An adjustable bracket is clamped to the slotted face of an aluminium arm, and this pad lies between them. The slot is 8.6 mm wide and 14.6 mm long at that face, and an M8 screw can stand anywhere along 6 mm of it. The bracket's end face is 23.5 mm across the slot and 16 mm along it, centred on the screw. The joint must stay tight under a 10 Nm prising moment across the slot, in a gritty workshop. With two in each product, we need 40,000 a year.

With the screw at one end, the slot reaches 10.3 mm from the screw's axis, while the bracket's face reaches only 8 mm. Clamped directly, the bracket would hang over the open slot on that side. A round pad of 33 mm reaches 16.5 mm and so keeps 6 mm of land beyond the slot's end. Being round, it needs no alignment.

It is blanked from 3 mm mild steel, stiff enough to bridge the slot and harder than the aluminium under it. The 8.8 mm bore gives the M8 screw 0.8 mm of clearance and is nearly three times the sheet's thickness, so it punches easily. Tumbling takes off the burrs, and blackening gives a thin finish that does not creep under the clamped joint as thick paint would.

CAD program (CadQuery, mm):

```python
"""Mount pad."""

import cadquery as cq

MOUNT_PAD_D = 33
MOUNT_PAD_T = 3
MOUNT_PAD_BORE = 8.8

result = (
    cq.Workplane("XY")
    .circle(MOUNT_PAD_D / 2)
    .circle(MOUNT_PAD_BORE / 2)
    .extrude(MOUNT_PAD_T)
)
```
